Design the end plate that holds a ball screw's fixed bearings in a robot's cross axis: two 12 x 28 x 8 mm angular contact bearings side by side, 35 mm above the underside on the centreline, under a peak thrust of 1,080 N either way and, in a crash, 10 J taken by two buffers over 7.5 mm. On the inside, a bearing cap screws on with M3 at 34 x 23 mm around the axis, M4 buffers stand at ±30 mm, 30 mm up, and the 106 mm wide, 55 mm high body has M4 threads at ±44 mm, 5.5 mm up, and ±47.5 mm, 24.75 mm up, with 3 mm dowels at ±37.5 mm, 5.5 mm up. On the outside comes a coupling housing with a 34 mm H7 bore and M4 screws on 56 x 26 mm, and a 1 mm top cover, 58 mm wide, ends flush under a strip with M3 screws at ±21 mm, 7 mm out from the body. Earth screws go into the side edges, M4 in one, 42 mm up, and M3 in the other, 36 mm up; 150 a year.

This plate ties bearings, body and motor side to one axis, so it is milled and bored from 6061-T6.

The bearing seat is a 28 mm H7 bore, 15.4 mm deep. The pair is 16 mm wide and stands 0.6 mm proud, so the cap always presses on the outer rings. Behind it a 24 mm hole leaves a shoulder 2 mm wide for thrust toward the motor.

The plate is 19 mm thick, which leaves 3.6 mm behind the seat. A pilot 2 mm high adds to that and centres the coupling housing: it is 33.97 mm across for the 34 mm bore. Shear through the 3.6 mm alone is 1,080 / (π × 28 × 3.6) = 3.4 MPa.

The body screws are sunk until 5.5 mm is left under their heads, so short M4 screws do. The housing threads are 10 mm deep. A notch 60 mm wide and 1 mm deep takes the top cover, and tapped holes in the side edges take earth leads.

The model, in FreeCAD:

```python
"""Y drive plate: x across from the centreline, y up from the underside, z from the inside face toward the motor."""

import FreeCAD as App
import Part
from FreeCAD import Vector

PITCH = {3: 0.5, 4: 0.7, 5: 0.8, 6: 1.0}  # ISO 261 coarse
CLEARANCE = {3: 3.4, 4: 4.5, 5: 5.5, 6: 6.6, 8: 9.0}  # ISO 273 medium
COUNTERBORE = {3: 6.0, 4: 8.0, 5: 9.5, 6: 11.0}
RUN_OUT = 3  # pitches of drilled hole under a blind thread
LEAD_IN = 0.5
SHEET = 1.0  # aluminium covers
SCREW_16 = dict(fixed="7001")
BEARINGS = {"7001": (12, 28, 8)}
BUFFER_12 = dict(stud=4)
BUFFER_STUD = 6
LUG = dict(z=42)  # earth terminal
SEAM = 29  # between base and side cover
LEDGE_H = 8.5
LEDGE_HOLE = 5.5  # screws in the ledge, from the outside
END_SCREW_Z, END_DOWEL = 5.5, 3
CAP_NIP = 0.6
PILOT_T = 2
HOUSING = dict(bore=34, screws=(56, 26))
Y = dict(
    width=106, height=55, axis=35, drive_t=19, strip_screw=7, wing=30, screw=SCREW_16,
    end_screw=44, end_dowel=37.5, cap_screws=(3, 34, 23), buffer=BUFFER_12, drive_buffer=(30, 30))
WAYS = {"+X": Vector(1, 0, 0), "-X": Vector(-1, 0, 0), "+Y": Vector(0, 1, 0), "+Z": Vector(0, 0, 1), "-Z": Vector(0, 0, -1)}
BOTH = (-1, 1)


def grid(dx, dy, z, x=0, y=0):
    return [(x + i * dx / 2, y + j * dy / 2, z) for i, j in ((-1, -1), (1, -1), (1, 1), (-1, 1))]


def pairs(spots, z):
    return [(side * x, y, z) for side in BOTH for x, y in spots]


def holes(kind, d, depth, face, at, head=0, sink=0):
    """Like holes whose mouths lie at the given points of a face. kind: drill, tap, ream, mill (a recess) or bore (an H7 seat)."""
    return dict(kind=kind, d=d, depth=depth, face=face, at=at, head=head, sink=sink)


def clearance(size, depth, face, at, grip):
    """Through holes for screws, counterbored to leave a grip under the head."""
    return holes("drill", CLEARANCE[size], depth, face, at, COUNTERBORE[size], depth - grip)


def cut_holes(part, table):
    """Cuts a table of holes into the part."""
    for h in table.values():
        d, depth = h["d"], h["depth"]
        inward = WAYS[h["face"]] * -1
        for p in h["at"]:
            mouth = Vector(*p)
            part = part.cut(Part.makeCylinder(d / 2, depth, mouth, inward))
            if h["head"]:
                part = part.cut(Part.makeCylinder(h["head"] / 2, h["sink"], mouth, inward))
            if h["kind"] == "tap":
                part = part.cut(Part.makeCylinder((d - PITCH[d]) / 2, depth + RUN_OUT * PITCH[d], mouth, inward))
            if h["kind"] == "bore":
                part = part.cut(Part.makeCone(d / 2 + LEAD_IN, d / 2, LEAD_IN, mouth, inward))
    return part


def add_pilot(part, d, at):
    """Adds a chamfered round register to the part."""
    straight = PILOT_T - LEAD_IN
    cylinder = Part.makeCylinder(d / 2, straight, at)
    cone = Part.makeCone(d / 2, d / 2 - LEAD_IN, LEAD_IN, at + Vector(0, 0, straight))
    return part.fuse(cylinder.fuse(cone)).removeSplitter()


def pilot_d(bore):
    return bore - 0.03


def end_screws(m):
    return [(m["end_screw"], END_SCREW_Z), (m["width"] / 2 - LEDGE_HOLE, SEAM - LEDGE_H / 2)]


def strip_screw_y(m):
    return m["wing"] - 9


def end_plate_holes(m, t):
    return {"screw holes": clearance(4, t, "+Z", pairs(end_screws(m), t), grip=5.5),
            "dowels": holes("ream", END_DOWEL, t, "+Z", pairs([(m["end_dowel"], END_SCREW_Z)], t)),
            "clamp strip screws": holes("tap", 3, 7, "+Y", pairs([(strip_screw_y(m), m["height"] - SHEET)], m["strip_screw"]))}


def buffer_holes(m, spot, face, z):
    return {"buffers": holes("tap", m["buffer"]["stud"], BUFFER_STUD + 1.5, face, pairs([spot], z))}


def fixed_bearing_holes(m, t):
    _, outer, width = BEARINGS[m["screw"]["fixed"]]
    size, dx, dy = m["cap_screws"]
    return {"bearing seat": holes("bore", outer, 2 * width - CAP_NIP, "-Z", [(0, m["axis"], 0)]),
            "shoulder": holes("mill", outer - 4, t, "-Z", [(0, m["axis"], 0)]),
            "cap screws": holes("tap", size, 9.5, "-Z", grid(dx, dy, 0, y=m["axis"])),
            **buffer_holes(m, m["drive_buffer"], "-Z", 0)}


def drive_plate_holes(m):
    return {**end_plate_holes(m, m["drive_t"]),
            "earth screw": holes("tap", 4, 6.5, "+X", [(m["width"] / 2, LUG["z"], m["drive_t"] / 2)]),
            **fixed_bearing_holes(m, m["drive_t"] + PILOT_T),
            "housing screws": holes("tap", 4, 10, "+Z", grid(*HOUSING["screws"], m["drive_t"], y=m["axis"])),
            "tool earth screw": holes("tap", 3, 7, "-X", [(-m["width"] / 2, 36, 5)])}


m = Y
t = m["drive_t"]
table = drive_plate_holes(m)

part = Part.makeBox(m["width"], m["height"], t, Vector(-m["width"] / 2, 0, 0))
for y, radius in ((0, 1), (m["height"], 1.5)):
    corners = [e for e in part.Edges
               if abs(e.CenterOfMass.z - t / 2) < 1e-4 and abs(e.CenterOfMass.y - y) < 1e-4]
    part = part.makeFillet(radius, corners)

# the top cover lies flush in this notch
part = part.cut(Part.makeBox(2 * m["wing"], 2 * SHEET, t, Vector(-m["wing"], m["height"] - SHEET, 0)))
part = add_pilot(part, pilot_d(HOUSING["bore"]), Vector(0, m["axis"], t))
part = cut_holes(part, table)

result = part.removeSplitter()
Part.show(result)
```
